A rotary axis for CNC engraving machines, 800 a year, needs a body that carries its spindle 100 mm above the table and bolts down with M8 T-bolts, in three table slots 30 mm apart and square to the spindle. From the body's rear face, a 62 x 12 mm bearing sits at 7 to 19 mm, a 68 x 15 mm one at 77 to 92 mm and a 72 x 8 mm shaft seal at 93 to 101 mm; each outer ring needs a stop on the side facing the other bearing, against 300 N of preload or more, and four M6 screws hold a motor plate to the rear face, 37 mm to either side of the axis and 30 mm above and below it. The spindle is loaded with 450 N at 216.5 mm from that face, coolant reaches the front, and nothing may rise above 150 mm, where the chuck's screws are entered.

Everything but the bores, slots and screw holes can share one section along the spindle, so I saw the body from a 6063-T6 extrusion, 100 mm long. Aluminium keeps it light.

The head is 96 mm wide, which leaves 12 mm of wall beside the seal. Under it, a 74 mm waist stands on a foot 115 mm wide and 25 mm thick. The waist gives the M8 nuts a 20.5 mm ledge; with straight sides it would be 9.5 mm, less than a nut. The slots are 9 mm wide and open outwards, so bolts slide into them along the table's slots.

The bores step from 62 to 68 to 72 mm towards the front, and one set-up from that end cuts them all in line. The step at 77 mm stops the front bearing. A second step for the rear one would break that order, so a 65 mm groove takes a circlip there. Both seats are 0.015 mm under the bearing's size, for a press fit. The top ends at 146 mm.

The part in OpenSCAD (millimetres):

```openscad
// Housing.

$fn = 192;
eps = 0.01;

CENTRE_H = 100;
HOUSING_L = 100;
HOUSING_W = 96;
HOUSING_H = 146;
CORNER_R = 10;
WAIST_W = 74;
WAIST_H = 55;
FOOT_W = 115;
FOOT_T = 25;
SLOT_W = 9;  // for M8 T-bolts
SLOT_PITCH = 30;
SLOT_DEPTH = 19.5;
SECTION_HALF = [
    [FOOT_W / 2, 0, 0], [FOOT_W / 2, FOOT_T, 1], [WAIST_W / 2, FOOT_T, 1],
    [WAIST_W / 2, WAIST_H, 3], [HOUSING_W / 2, WAIST_H, 5], [HOUSING_W / 2, HOUSING_H, CORNER_R]
];
SECTION = concat(  // y, z, corner radius
    SECTION_HALF,
    [for (i = [len(SECTION_HALF) - 1 : -1 : 0])
        [-SECTION_HALF[i][0], SECTION_HALF[i][1], SECTION_HALF[i][2]]]
);
FRONT_D = 68;
FRONT_X = 77;
REAR_D = 62;
REAR_W = 12;
REAR_X = 7;
BORE_GRIP = 0.015;
CLIP_X = REAR_X + REAR_W;
CLIP_D = 65;
CLIP_SLOT = 2.15;
SEAL_D = 72;
SEAL_X = 93;
SEAL_LEAD = 1.2;
SEAL_MOUTH_D = SEAL_D + 2 * SEAL_LEAD * tan(30);
PLATE_SCREWS = [for (y = [-37, 37], z = [-30, 30]) [y, z]];  // M6
PLATE_TAP = 15;

function xy(p) = [p[0], p[1]];
function unit(v) = v / norm(v);

// The points that round a square corner p between its neighbours a and b.
function corner(a, p, b) =
    let (r = p[2], u = unit(xy(a) - xy(p)), v = unit(xy(b) - xy(p)))
    r == 0 ? [xy(p)]
           : [for (t = [0 : 360 / $fn : 90])
                 xy(p) + r * (u * (1 - sin(t)) + v * (1 - cos(t)))];

// A polygon from [x, y, corner radius], with square corners.
module rounded(corners) {
    n = len(corners);
    polygon([for (i = [0 : n - 1])
        each corner(corners[(i + n - 1) % n], corners[i], corners[(i + 1) % n])]);
}

// A solid of revolution about z from [diameter, z].
module turned(profile) {
    rotate_extrude()
        polygon([for (p = profile) [p[0] / 2, p[1]]]);
}

// The room of a blind tapped hole with its drill point, from z = 0 along +z.
module drilled(d, depth, tap, tap_depth) {
    turned([
        [0, -eps], [tap, -eps], [tap, tap_depth], [d, tap_depth],
        [d, depth], [0, depth + d / 2 * tan(20)]
    ]);
}

HOUSING_BORE = [
    [REAR_D - BORE_GRIP, -eps], [REAR_D - BORE_GRIP, CLIP_X],
    [CLIP_D, CLIP_X], [CLIP_D, CLIP_X + CLIP_SLOT],
    [REAR_D - BORE_GRIP, CLIP_X + CLIP_SLOT], [REAR_D - BORE_GRIP, FRONT_X],
    [FRONT_D - BORE_GRIP, FRONT_X], [FRONT_D - BORE_GRIP, SEAL_X],
    [SEAL_D, SEAL_X], [SEAL_D, HOUSING_L - SEAL_LEAD],
    [SEAL_MOUTH_D, HOUSING_L], [SEAL_MOUTH_D, HOUSING_L + eps]
];

module foot_slot() {
    translate([0, 0, -eps])
        linear_extrude(FOOT_T + 1 + eps)
            hull()
                for (y = [-1, 1])
                    translate([0, y * (SLOT_DEPTH - SLOT_W / 2)])
                        circle(d = SLOT_W);
}

module housing() {
    difference() {
        rotate([90, 0, 90])
            linear_extrude(HOUSING_L)
                rounded(SECTION);

        translate([0, 0, CENTRE_H])
            rotate([90, 0, 90]) {
                turned(concat([[0, -eps]], HOUSING_BORE, [[0, HOUSING_L + eps]]));
                for (p = PLATE_SCREWS)
                    translate(p)
                        drilled(5, PLATE_TAP + 4, 6, PLATE_TAP);
            }

        for (i = [-1 : 1], side = [-1, 1])
            translate([HOUSING_L / 2 + i * SLOT_PITCH, side * FOOT_W / 2, 0])
                foot_slot();
    }
}

housing();
```
